This end frame bolts a servo motor to its machine and holds the front bearing. Positions run rearward from the mounting face.

- Machine: 95 j6 pilot, 3 mm high; four M8 bolts on a 115 mm circle, on the diagonals, fitted from behind.
- Shaft seal 35 × 7 mm from −0.5 mm; a 20 mm shaft circlip must pass from the front.
- Bearing 47 × 14 mm from 12 mm, carrying 508 N radially. A 77 mm plate with three M4 screws on a 66 mm circle clamps it.
- Barrel joint at 55 mm: 102.4 mm register, 5.5 mm deep, sealed by a 100 × 1.5 mm O-ring.
- On a 117 mm circle, with angles anticlockwise from the right as seen from the rear: four M6 × 150 bolts, 26.5° from horizontal and every 90°, needing 10 mm of thread beyond 157 mm; a 3 mm dowel at 63.5°.
- Winding: 44.6 mm radius, from 33.7 mm rearward.
- M8 × 1 drain plugs above and below, at 25.5 mm.
- 135 mm square at most; hose cleaning; 2,000 a year.

The bearing must stay tight when warm, so the shield is cast iron, which expands nearly like the bearing's steel. Sand casting forms the neck, its grooves and three inside pockets between 11 mm ribs.

The flange is 121 mm square and 12 mm thick. Its corners are turned to 154 mm with the pilot, then centre the part while the bearing seat is bored. Scoops 21 mm wide and milled seats make room for the M8 heads and washers.

The bearing hub ends at 25.9 mm, leaving the bearing 0.1 mm proud so that the plate clamps it. A 31 mm throat passes the circlip. Tie-bolt seats lie 17 mm deep: 17 + 150 reaches 167 mm, giving the required 10 mm of thread, and the heads stay below the mounting face. The rear spigot is 102.36 mm across and carries the O-ring groove. A 95 mm bore clears the winding by about 3 mm; ahead of 35 mm it closes in at 45°, which leaves 1.1 mm at the winding's front corner.

A plug hole alone would not drain the winding's room: it opens at 42.6 mm radius and the bore lies at 47.5 mm, so 4.9 mm of water would stay and reach 2 mm up the winding. A groove therefore joins each plug hole to the bore, cut from the rear with a 6 mm end mill centred 44.4 mm from the axis, down to 25.5 mm. It reaches 47.4 mm radius, so the mill clears the bore's wall, and the 0.1 mm of water that stays lies 2.8 mm below the winding.

CAD program (CadQuery, mm):

```python
"""Front shield."""

from math import cos, hypot, radians, sin, tan
import cadquery as cq

HOUSING_Z = 55
FLANGE, FLANGE_T, FLANGE_R = 121, 12, 18
FLANGE_D = 154  # the corners are turned with the pilot, and centre the shield while its bearing seat is bored
PILOT_D, PILOT_H = 95, 3
RECESS_D, RECESS_Z = 84, -1.5
BOLT_CIRCLE, BOLT_HOLE = 115, 10
BOLT_SEAT_D, BOLT_SEAT_H, BOLT_SEAT_CUTTER = 17, 4, 22  # milled flat for an M8 head on an ISO 7089 washer
BOLT_SEAT_R = (BOLT_CIRCLE - BOLT_SEAT_D + BOLT_SEAT_CUTTER) / 2
LEAD_IN = 0.5
GROOVES = 7
GROOVE_PITCH = 6
GROOVE_X = [(k - (GROOVES - 1) / 2) * GROOVE_PITCH for k in range(GROOVES)]
NECK_END, NECK_LAND, NECK_END_LAND, NECK_EDGE_R = 116, 34, 32, 1.5
POCKET_D, POCKET_Z, COLLAR_D, COLLAR_Z = 100, 30, 110, 48
SCOOP_W, SCOOP_ROWS = 21, ((FLANGE_T + 1.5, 48.5, 9), (26, 48.5, 9), (47, 55.2, 3))  # behind each mounting hole, as (z, its floor from the axis, corner radius)
NECK_GROOVE_MOUTH, NECK_GROOVE_Z, NECK_GROOVE_START, NECK_GROOVE_FLOOR, RIB_SETBACK = 3.8, 14.5, 1.6, 53.5, 2.5
NECK_GROOVE_W = 2.4  # under the flared mouth, so that the ribs fill
CORNER_D = 127
SAND_DRAFT, CAST_R, SAND_STOCK = 2, 3, 2.5
FRONT_ROOM_D, FRONT_FLOOR_Z, FRONT_HUB_D, FRONT_RIB_W, WINDING_ROOM_Z = 87, 10, 58, 11, 35
TIE_CIRCLE, TIE_ANGLE, TIE_SINK_D = 117, 26.5, 11
TIE_HOLE = 6.6
TIE_SINK = 17
DOWEL_D = 3
DOWEL_DEPTH = 5.5
DOWEL_PLAY = 0.2
PLUG_D = 8
PLUG_SPOT = 8.1
FRONT_PLUG_Z = 25.5
PLUG_PITCH = 1
PLUG_SINK = 1.5
PLUG_THREAD = 9.5
FRONT_PLUG_TOP = 59.5
DRAIN_D, DRAIN_AT = 6, 44.4  # a groove from each plug hole to the winding's bore; the end mill clears the bore's wall by 0.1
ORING_D = 100
ORING_GROOVE = 2
ORING_GLAND = 1.2
ORING_AT = 2.2
REGISTER_D, REGISTER_PLAY, SPIGOT_L, SPIGOT_BORE = ORING_D + 2 * ORING_GLAND, 0.04, 5, 95
FRONT_BEARING, FRONT_BEARING_Z = (20, 47, 14, 28.6), 12  # 6204-2RS
RETAINER_Z = FRONT_BEARING_Z + FRONT_BEARING[2]
HUB_Z = RETAINER_Z - 0.1  # the bearing stands proud of its hub, so that the retainer clamps it
SEAL_D, SEAL_W, SEAL_Z = 35, 7, -0.5  # DIN 3760 AS 20 x 35 x 7
THROAT_D, RELIEF_D, RELIEF_Z = 31, 40, 9  # the throat passes the circlip, and the sleeve that backs the inner ring while the shaft is pressed in
RETAINER_D = 77
RETAINER_CIRCLE = 66
HUB_FACE_D = RETAINER_D + 2
PITCH = {3: 0.5, 4: 0.7, 6: 1, PLUG_D: PLUG_PITCH}
RETAINER_THREAD = 7.5


def polar(radius, angle):
    return radius * cos(radians(angle)), radius * sin(radians(angle))


def circle_of(diameter, count, start=0):
    return [polar(diameter / 2, start + k * 360 / count) for k in range(count)]


TIES = circle_of(TIE_CIRCLE, 4, TIE_ANGLE)
FRONT_DOWEL = polar(TIE_CIRCLE / 2, 90 - TIE_ANGLE)
BOLTS = circle_of(BOLT_CIRCLE, 4, 45)
RETAINER_SCREWS = circle_of(RETAINER_CIRCLE, 3)


def radius_of(edge):
    middle = edge.positionAt(0.5)
    return hypot(middle.x, middle.y)


def turned(points):
    """The solid that an outline of (radius, z) sweeps about z."""
    return cq.Workplane("XZ").polyline(points).close().revolve(360, (0, 0, 0), (0, 1, 0))


def drilled_depth(d, thread):
    """Depth of a tap drill's full diameter under a blind thread."""
    return thread + 3 * PITCH[d]


def blind_tap(d, thread):
    """A tapped blind hole from z = 0 downward, with its drill's point."""
    core, depth = (d - PITCH[d]) / 2, drilled_depth(d, thread)
    return turned([(0, 0), (d / 2, 0), (d / 2, -thread), (core, -thread), (core, -depth), (0, -depth - core * tan(radians(20)))])


def drilled(d, depth, point=140):
    """A drilled blind hole from z = 0 downward."""
    return turned([(0, 0), (d / 2, 0), (d / 2, -depth), (0, -depth - d / 2 / tan(radians(point / 2)))])


def plug_hole(top):
    """A spot-faced, tapped hole along y; only its core goes on into the motor's inside."""
    r, spot, core = PLUG_D / 2, PLUG_SPOT / 2, (PLUG_D - PLUG_PITCH) / 2
    steps = [(0, 3), (spot, 3), (spot, -PLUG_SINK), (r, -PLUG_SINK), (r, -PLUG_THREAD), (core, -PLUG_THREAD), (core, -18), (0, -18)]
    return turned([(radius, top + h) for radius, h in steps]).rotate((0, 0, 0), (1, 0, 0), -90)


def spigot_outline(z, sense):
    """A spigot with its O-ring groove and lead-in, standing on the joint face at z."""
    r, root = (REGISTER_D - REGISTER_PLAY) / 2, ORING_D / 2
    near, far = ORING_AT - ORING_GROOVE / 2, ORING_AT + ORING_GROOVE / 2
    rim = [(r, 0), (r, near), (root, near), (root, far), (r, far), (r, SPIGOT_L - 1), (r - LEAD_IN, SPIGOT_L)]
    return [(radius, z + sense * h) for radius, h in rim]


def cross_section(across, land):
    return (
        cq.Sketch()
        .rect(across, 2 * land)
        .rect(2 * land, across)
        .clean()
        .vertices(">X or <X or >Y or <Y")
        .fillet(NECK_EDGE_R)
    )


def neck_surface(z):
    """Half the neck's width at z."""
    return (FLANGE + (NECK_END - FLANGE) * (z - FLANGE_T) / (HOUSING_Z - FLANGE_T)) / 2


def neck_land(z):
    """Half the width of a face of the neck at z."""
    return NECK_LAND + (NECK_END_LAND - NECK_LAND) * (z - FLANGE_T) / (HOUSING_Z - FLANGE_T)


def groove_plane(x, start_y, end_y):
    """A plane along the neck that falls from start_y to end_y; its origin lies where a groove ends."""
    start, end = cq.Vector(x, start_y, NECK_GROOVE_Z), cq.Vector(x, end_y, HOUSING_Z)
    return cq.Plane(origin=end, xDir=end - start, normal=(end - start).cross(cq.Vector(1, 0, 0)))


def neck_grooves():
    """The grooves of the neck's upper face: they run out toward the flange, and the ribs stop short of the joint."""
    top, length = neck_surface(NECK_GROOVE_Z), 2 * (HOUSING_Z - NECK_GROOVE_Z)
    mouth_w = NECK_GROOVE_MOUTH + 0.2
    groove = (
        cq.Workplane(groove_plane(0, top - NECK_GROOVE_START, NECK_GROOVE_FLOOR))
        .slot2D(length + NECK_GROOVE_W, NECK_GROOVE_W)
        .extrude(10)
        .faces("%PLANE")
        .faces("<Y")
        .edges()
        .fillet(NECK_GROOVE_W / 2 - 0.2)
    )
    mouth = (
        cq.Workplane(groove_plane(0, top, NECK_END / 2))
        .workplane(offset=0.2)
        .slot2D(length + mouth_w, mouth_w)
        .extrude(-1.6, taper=35)
    )
    groove = groove.union(mouth)
    grooves = cq.Workplane(origin=(0, NECK_GROOVE_FLOOR + 1.5, HOUSING_Z - RIB_SETBACK)).box(
        2 * GROOVE_X[-1], 10, 10, centered=(True, False, False)
    )
    for x in GROOVE_X:
        grooves = grooves.union(groove.translate((x, 0, 0)))
    return grooves


def bolt_scoop():
    """The room that is cast into the neck for a mounting bolt's head, on +x."""
    rows = [
        cq.Sketch().rect(2 * SCOOP_W, SCOOP_W).vertices().fillet(corner).moved(cq.Location((floor + SCOOP_W, 0, z)))
        for z, floor, corner in SCOOP_ROWS
    ]
    return cq.Workplane().placeSketch(*rows).loft(ruled=True).edges("<Z").fillet(NECK_EDGE_R)


def front_outside(stock=0):
    """Flange and neck as the mould leaves them; stock lengthens the neck."""
    end = HOUSING_Z + stock
    sections = [
        cross_section(2 * neck_surface(z), neck_land(z)).moved(cq.Location((0, 0, z)))
        for z in (FLANGE_T, end)
    ]
    barrel = (
        cq.Sketch()
        .polygon([(0, FLANGE_T), (POCKET_D / 2, FLANGE_T), (POCKET_D / 2, POCKET_Z), (COLLAR_D / 2, COLLAR_Z), (COLLAR_D / 2, end), (0, end), (0, FLANGE_T)])
        .vertices(cq.selectors.BoxSelector((POCKET_D / 2 - 1, FLANGE_T + 1, -1), (COLLAR_D / 2 + 1, HOUSING_Z - 1, 1)))
        .fillet(20)
    )
    outside = (
        cq.Workplane()
        .placeSketch(*sections)
        .loft(ruled=True)
        .union(cq.Workplane("XZ").placeSketch(barrel).revolve(360, (0, 0, 0), (0, 1, 0)))
    )
    outside = (
        outside.edges()
        .filter(lambda e: e.BoundingBox().zlen > 0.5 and radius_of(e) < COLLAR_D / 2 + 0.1)
        .fillet(CAST_R)
    )
    outside = outside.union(cq.Workplane().rect(FLANGE, FLANGE).extrude(FLANGE_T).edges("|Z").fillet(FLANGE_R))
    outside = (
        outside.edges()
        .filter(lambda e: abs(e.Center().z - FLANGE_T) < 0.01 and radius_of(e) < FLANGE / 2 - 0.1)
        .fillet(NECK_EDGE_R)
    )
    grooves, scoop = neck_grooves(), bolt_scoop()
    for k in range(4):
        outside = outside.cut(grooves.rotate((0, 0, 0), (0, 0, 1), 90 * k))
    for k in range(4):
        outside = outside.cut(scoop.rotate((0, 0, 0), (0, 0, 1), 45 + 90 * k))
    return outside


def front_room():
    """The front shield's inside as cast: three pockets between the bearing hub's ribs, and the room above them."""
    wall = lambda z: FRONT_ROOM_D / 2 - (HOUSING_Z - z) * tan(radians(SAND_DRAFT))
    top, mouth = HUB_Z + SAND_STOCK, HOUSING_Z + 2 * SPIGOT_L
    pockets = (
        cq.Sketch()
        .circle(wall(top))
        .circle(FRONT_HUB_D / 2, mode="s")
        .parray(RETAINER_CIRCLE / 2, 0, 360, len(RETAINER_SCREWS))
        .rect(FRONT_HUB_D / 2, FRONT_RIB_W, mode="s")
        .reset()
        .vertices()
        .fillet(1.5 * CAST_R)
    )
    return (
        cq.Workplane(origin=(0, 0, top))
        .placeSketch(pockets)
        .extrude(FRONT_FLOOR_Z - top, taper=SAND_DRAFT)
        .edges("<Z")
        .fillet(CAST_R)
        .union(turned([(0, top), (wall(top), top), (wall(mouth), mouth), (0, mouth)]))
    )


def winding_room_outline():
    """The bore that takes the front end turns, from the spigot."""
    r, mouth = SPIGOT_BORE / 2, HOUSING_Z + SPIGOT_L
    return [(r + LEAD_IN, mouth), (r, mouth - LEAD_IN), (r, WINDING_ROOM_Z), (r - 5, WINDING_ROOM_Z - 5)]


def front_bore_outline():
    """Seal bore, throat, relief, bearing seat and hub face of the front shield, from the front."""
    seal, seat = SEAL_D / 2, FRONT_BEARING[1] / 2
    return [(seal + LEAD_IN, RECESS_Z), (seal, RECESS_Z + LEAD_IN), (seal, SEAL_Z + SEAL_W), (THROAT_D / 2, SEAL_Z + SEAL_W), (THROAT_D / 2, RELIEF_Z), (RELIEF_D / 2, RELIEF_Z),
            (RELIEF_D / 2, FRONT_BEARING_Z), (seat, FRONT_BEARING_Z), (seat, HUB_Z - LEAD_IN), (seat + LEAD_IN, HUB_Z), (HUB_FACE_D / 2, HUB_Z)]


shield = front_outside()
shield = shield.cut(turned([(CORNER_D / 2, HOUSING_Z), (CORNER_D / 2 + 5, HOUSING_Z - 5), (CORNER_D / 2 + 5, HOUSING_Z)]))
shield = shield.cut(turned([(FLANGE_D / 2, 0), (FLANGE_D / 2 + 5, 0), (FLANGE_D / 2 + 5, FLANGE_T), (FLANGE_D / 2, FLANGE_T)]))
shield = shield.cut(
    cq.Workplane(origin=(0, 0, FLANGE_T))
    .polarArray(BOLT_SEAT_R + BOLT_SEAT_CUTTER / 2, 45, 360, 4)
    .slot2D(2 * BOLT_SEAT_CUTTER, BOLT_SEAT_CUTTER)
    .extrude(BOLT_SEAT_H)
)
pilot = PILOT_D / 2
shield = shield.union(turned([(0, 0), (pilot, 0), (pilot, LEAD_IN - PILOT_H), (pilot - LEAD_IN, -PILOT_H), (RECESS_D / 2, -PILOT_H), (RECESS_D / 2 - LEAD_IN, RECESS_Z), (0, RECESS_Z)]))
shield = shield.union(turned([(0, HOUSING_Z), *spigot_outline(HOUSING_Z, 1), (0, HOUSING_Z + SPIGOT_L)]))
shield = shield.cut(front_room())
shield = shield.cut(turned([(0, HOUSING_Z + SPIGOT_L), *winding_room_outline(), (0, winding_room_outline()[-1][1])]))
shield = shield.cut(turned([(0, RECESS_Z), *front_bore_outline(), (HUB_FACE_D / 2, WINDING_ROOM_Z), (0, WINDING_ROOM_Z)]))
shield = shield.cut(cq.Workplane().pushPoints(BOLTS).circle(BOLT_HOLE / 2).extrude(FLANGE_T))
shield = shield.cut(cq.Workplane().pushPoints(TIES).circle(TIE_SINK_D / 2).extrude(TIE_SINK))
shield = shield.cut(cq.Workplane().pushPoints(TIES).circle(TIE_HOLE / 2).extrude(HOUSING_Z))
for x, y in RETAINER_SCREWS:
    shield = shield.cut(blind_tap(4, RETAINER_THREAD).translate((x, y, HUB_Z)))
shield = shield.cut(drilled(DOWEL_D + DOWEL_PLAY, DOWEL_DEPTH).translate((*FRONT_DOWEL, HOUSING_Z)))
for angle in (0, 180):
    shield = shield.cut(plug_hole(FRONT_PLUG_TOP).rotate((0, 0, 0), (0, 0, 1), angle).translate((0, 0, FRONT_PLUG_Z)))
shield = shield.cut(
    cq.Workplane(origin=(0, 0, FRONT_PLUG_Z))
    .pushPoints([(0, DRAIN_AT), (0, -DRAIN_AT)])
    .circle(DRAIN_D / 2)
    .extrude(HOUSING_Z - FRONT_PLUG_Z)
)

result = shield
```
